- Base of a top-heavy 30 kg robot on three wheels; weight down here helps. Datum: its centre; top face 35.5 above the floor.
- Wheels, every 120 degrees from the front: 127 across, at radii 129 to 159, axle 63.5 up; they draw straight outward. 98 N each.
- Bearing blocks: M6 from below at radius 116, ±13; 4 mm dowels at 122, ±22.
- Wheel covers: M4 at 115, ±42.
- Skirt: 18 flats, 175.7 out; M2.5 screws ±26.5 from each middle. The four nearest each wheel go into a separate sill.
- Six posts: M5 from below, radius 158, at the skirt's corners.
- Two batteries, radius 108, 60 degrees either side of front: M4, 24 × 104.
- Control board, 109 behind centre: M3, 112 × 74.
- Sensor strips below: M4 at radius 165, 44 degrees either side of each wheel; plugged leads rise through the plate in the strips' 9 mm bushes at 166, 40 degrees.
- Damp. 20 a year.

Weight is wanted low, so this is 6.35 mm mild steel, about 4 kg, where aluminium would give 1.4 kg. It is laser cut, drilled and tapped in a jig, and zinc plated against the damp.

Stress does not set the thickness: even 98 N at 152 mm, taken wholly across the middle, gives about 7 MPa. The edge does. It takes 24 M2.5 threads for the skirt, with 1.9 mm of steel above and below each.

Each wheel stands in an open notch, 123 mm wide and starting at radius 127. At the plate's top face the wheel is 114 mm wide, so it has 4.5 mm each side and can leave outward. The six lead slots are open at the rim too, so a lead goes in sideways with its plug on. An 8 mm hole in the middle drains the drum.

The model, in FreeCAD:

```python
"""Floor plate. z = 0 is the ground under the plate's centre, and the robot's front is toward -y."""

import math
import FreeCAD as App
import Part
from FreeCAD import Vector

PLATE = 4.76
FLOOR_T = 6.35
RING_T = 9.53
PITCH = {2.5: 0.45, 3: 0.5, 4: 0.7, 5: 0.8, 6: 1}
CLEAR = {2.5: 2.9, 3: 3.4, 4: 4.5, 5: 5.5, 6: 6.6}


def pos(x, y, z=0):
    return App.Placement(Vector(x, y, z), App.Rotation())


def turn(angle):
    return App.Placement(Vector(0, 0, 0), App.Rotation(Vector(0, 0, 1), angle))


def polar(r, angle):
    return r * math.cos(math.radians(angle)), r * math.sin(math.radians(angle))


def corners(x, y):
    return [(x, y), (-x, y), (-x, -y), (x, -y)]


UPRIGHT = App.Placement(Vector(0, 0, 0), App.Rotation(Vector(1, 0, 0), 90))
WHEEL_R = 63.5
WHEEL_ANGLES = (0, 120, 240)
DRIVES = [turn(a) * pos(0, 0, WHEEL_R) * UPRIGHT for a in WHEEL_ANGLES]
BLOCK = 56
BLOCK_FEET = [pos(x, -BLOCK / 2, 116) for x in (-13, 13)]
BLOCK_DOWELS = [pos(x, -BLOCK / 2, 122) for x in (-22, 22)]
DOWEL_D = 4
FACETS = 18
APOTHEM = 175.7
PANEL_H = 125
PANEL_EDGE = 10.5
PANEL_HOLE_X = 26.5
FLOOR_TOP = WHEEL_R - BLOCK / 2
FLOOR_Z = FLOOR_TOP - FLOOR_T
NOTCH_FROM = 127
NOTCH_W = 123
NOTCH_R = 9
SILL_W = 92
COVER_LUG_T = 4
COVER_SEATS = [pos(x, COVER_LUG_T - BLOCK / 2, 115) for x in (-42, 42)]
SPACER_L = 96
SPACERS = [polar(158, a) for a in range(0, 360, 60)]
RING_Z = FLOOR_TOP + SPACER_L
RING_TOP = RING_Z + RING_T
GASKET_GAP = 1
TOP_Z = RING_TOP + GASKET_GAP
DRUM_TOP = TOP_Z + PLATE
PANELS = [turn(k * 360 / FACETS) * pos(0, -APOTHEM, DRUM_TOP - PANEL_H / 2) * UPRIGHT for k in range(FACETS)]
PANEL_HOLES = corners(PANEL_HOLE_X, PANEL_H / 2 - PANEL_EDGE)
PANEL_TAPS_FOOT = [p * pos(x, y) for p in PANELS for x, y in PANEL_HOLES if y < 0]
PANEL_THREAD = 6
PACK_W = 76
PACKS = [turn(a) * pos(0, -108, FLOOR_TOP) for a in (60, -60)]
STRAP_HOLES = [(x, y * (PACK_W / 2 + 14)) for x in (-12, 12) for y in (-1, 1)]
BOWS = [turn(a) for a in WHEEL_ANGLES]
BUSH_FACET = 2
BOW_BUSH_AT = 166
BOW_BUSH = (6.5, 9, FLOOR_T + 2)


def on_facet(k, along, out, z, side=1):
    """On the kth facet to one side of the front one."""
    return turn(side * k * 360 / FACETS) * pos(side * along, -out, z)


BOW_BUSHES = [on_facet(BUSH_FACET, 0, BOW_BUSH_AT, FLOOR_Z, side) for side in (1, -1)]
BOW_SEATS = [on_facet(BUSH_FACET, 12, 164.5, FLOOR_Z, side) for side in (1, -1)]
CONTROL_HOLES = corners(56, 37)
CONTROL = pos(0, 109, FLOOR_TOP)


def drilled_depth(d, depth):
    return depth + 3 * PITCH[d]


def tapped(d, depth):
    """A blind tapped hole below z = 0."""
    core, deep = (d - PITCH[d]) / 2, drilled_depth(d, depth)
    down = Vector(0, 0, -1)
    thread = Part.makeCylinder(d / 2, depth, Vector(0, 0, 0), down)
    drill = Part.makeCylinder(core, deep - depth, Vector(0, 0, -depth), down)
    tip = Part.makeCone(core, 0, 0.6 * core, Vector(0, 0, -deep), down)
    return thread.multiFuse([drill, tip]).removeSplitter()


def hole(d, x, y):
    return Part.makeCylinder(d / 2, FLOOR_T, Vector(x, y, FLOOR_Z))


def plan(places):
    return [(p.Base.x, p.Base.y) for p in places]


def on_drives(places):
    return [drive * p for drive in DRIVES for p in places]


def on_bows(places):
    return [bow * p for bow in BOWS for p in places]


CONTROL_POSTS = [CONTROL * pos(x, y) for x, y in CONTROL_HOLES]
STRAP_SCREWS = [pack * pos(x, y) for pack in PACKS for x, y in STRAP_HOLES]
FLOOR_TAPS = {3: plan(CONTROL_POSTS), 4: plan(STRAP_SCREWS + on_drives(COVER_SEATS) + on_bows(BOW_SEATS))}
FLOOR_EDGE_TAPS = [
    p for p in PANEL_TAPS_FOOT
    if all(math.dist(plan([p])[0], polar(APOTHEM, a - 90)) >= SILL_W / 2 for a in WHEEL_ANGLES)
]


def notch():
    """The front wheel's notch, turned to +x."""
    box = Part.makeBox(2 * (APOTHEM - NOTCH_FROM), NOTCH_W, FLOOR_T, Vector(NOTCH_FROM, -NOTCH_W / 2, FLOOR_Z))
    upright = [e for e in box.Edges if e.BoundBox.ZLength > FLOOR_T / 2]
    return box.makeFillet(NOTCH_R, upright)


def bush_slot():
    """A slot from the bush at the origin out toward -y."""
    r = (BOW_BUSH[1] + 0.5) / 2
    right, left = Vector(r, 0, 0), Vector(-r, 0, 0)
    end = Part.Arc(right, Vector(0, r, 0), left).toShape()
    sides = Part.makePolygon([left, Vector(-r, -20, 0), Vector(r, -20, 0), right])
    return Part.Face(Part.Wire([end] + sides.Edges)).extrude(Vector(0, 0, FLOOR_T))


outline = [Vector(*polar(APOTHEM / math.cos(math.pi / FACETS), k * 360 / FACETS), FLOOR_Z) for k in range(FACETS)]
blank = Part.Face(Part.makePolygon(outline + outline[:1])).extrude(Vector(0, 0, FLOOR_T))

wheel_notch = notch()
cuts = [wheel_notch.transformed(turn(a - 90).toMatrix()) for a in WHEEL_ANGLES]
cuts += [hole(CLEAR[6], x, y) for x, y in plan(on_drives(BLOCK_FEET))]
cuts += [hole(CLEAR[5], x, y) for x, y in SPACERS]
slot = bush_slot()
cuts += [slot.transformed(p.toMatrix()) for p in on_bows(BOW_BUSHES)]  # open, so that the plugs need not pass
cuts.append(hole(8, 0, 0))  # drain

for d, points in [*FLOOR_TAPS.items(), (DOWEL_D + 0.1, plan(on_drives(BLOCK_DOWELS)))]:
    cuts += [hole(d, x, y) for x, y in points]
edge_tap = tapped(2.5, PANEL_THREAD)
cuts += [edge_tap.transformed(p.toMatrix()) for p in FLOOR_EDGE_TAPS]

result = blank.cut(cuts)
Part.show(result)
```
